- Holds a crop sensor at the tip of a robot's boom, looking straight down, and shields it from rain and twigs.
- Datum: the front edge of the boom's end block, on its flat top; x to the rear. The block is 37 mm long, 80 mm wide in front and 103 mm at the rear. It takes 4.2 mm tapping screws on its centre line, 10 and 27 mm behind the datum.
- The sensor is 42 mm long, 50 mm wide and weighs 80 g. Its top is level with the block's top and its middle is 22 mm ahead of the datum. Two M3 threads in it are 15 mm either side of the centre line.
- Knocks: 100 N up or down at the front edge.
- 30 a year.

The sensor's top and the block's top are level, so one flat plate over both will do. It is laser-cut from 3 mm 5052 sheet, tumbled to take off the edges and powder-coated.

The outline is a trapezium, 87 mm long, 58 mm wide at the nose and about 111 mm at the rear, with 5 mm corners. It roughly follows the block's taper and stands out about 4 mm beside the block, at least 6 mm beside the sensor and 7 mm ahead of it, so a twig or a drip meets the plate first.

Two 4.5 mm holes take the block's screws and two 3.4 mm holes the sensor's, all from above.

An upward knock of 100 N at the nose acts 60 mm ahead of the first block screw. There the plate is about 90 mm wide net of the hole, so 6 Nm makes 44 MPa, well within the sheet's strength.

The model, in OpenSCAD:

```openscad
// Tip plate.

$fn = 96;

CLEAR = [[3, 3.4], [4, 4.5], [5, 5.5], [6, 6.6], [8, 9], [10, 11]];  // clearance holes by thread
SHEET = 3;
BOOM_TOE = 17.5;
BOOM_ROOT = [66, 319, 1113];
CHEEK = 19;
TIP_X = [-882, -845];
TIP_NOSE = -932;
TIP_SCREWS = [-872, -855];
SENSOR_SIZE = [42, 50, 38];
SENSOR_SCREW_Y = 15;
SENSOR_X = TIP_X[0] - 1 - SENSOR_SIZE[0] / 2;
CORNER_R = 5;
eps = 0.01;

// Half the width of the boom's tip at x.
function cheek_y(x) =
    BOOM_ROOT[1] + (x - BOOM_ROOT[0]) * tan(BOOM_TOE) + CHEEK / cos(BOOM_TOE);

// An outline that is given for y > 0, completed by its mirror image.
function both_ways(half) =
    concat(half, [for (i = [len(half) - 1 : -1 : 0]) [half[i][0], -half[i][1]]]);

module hole(d) {
    translate([0, 0, -eps])
        cylinder(d = d, h = SHEET + 2 * eps);
}

difference() {
    linear_extrude(SHEET)
        offset(r = CORNER_R) offset(delta = -CORNER_R)
            polygon(both_ways([
                [TIP_NOSE - TIP_X[0], SENSOR_SIZE[1] / 2 + 4],
                [TIP_X[1] - TIP_X[0], cheek_y(TIP_X[1]) + 4]
            ]));

    for (x = TIP_SCREWS)
        translate([x - TIP_X[0], 0, 0])
            hole(lookup(4, CLEAR));

    for (y = [-SENSOR_SCREW_Y, SENSOR_SCREW_Y])
        translate([SENSOR_X - TIP_X[0], y, 0])
            hole(lookup(3, CLEAR));
}
```
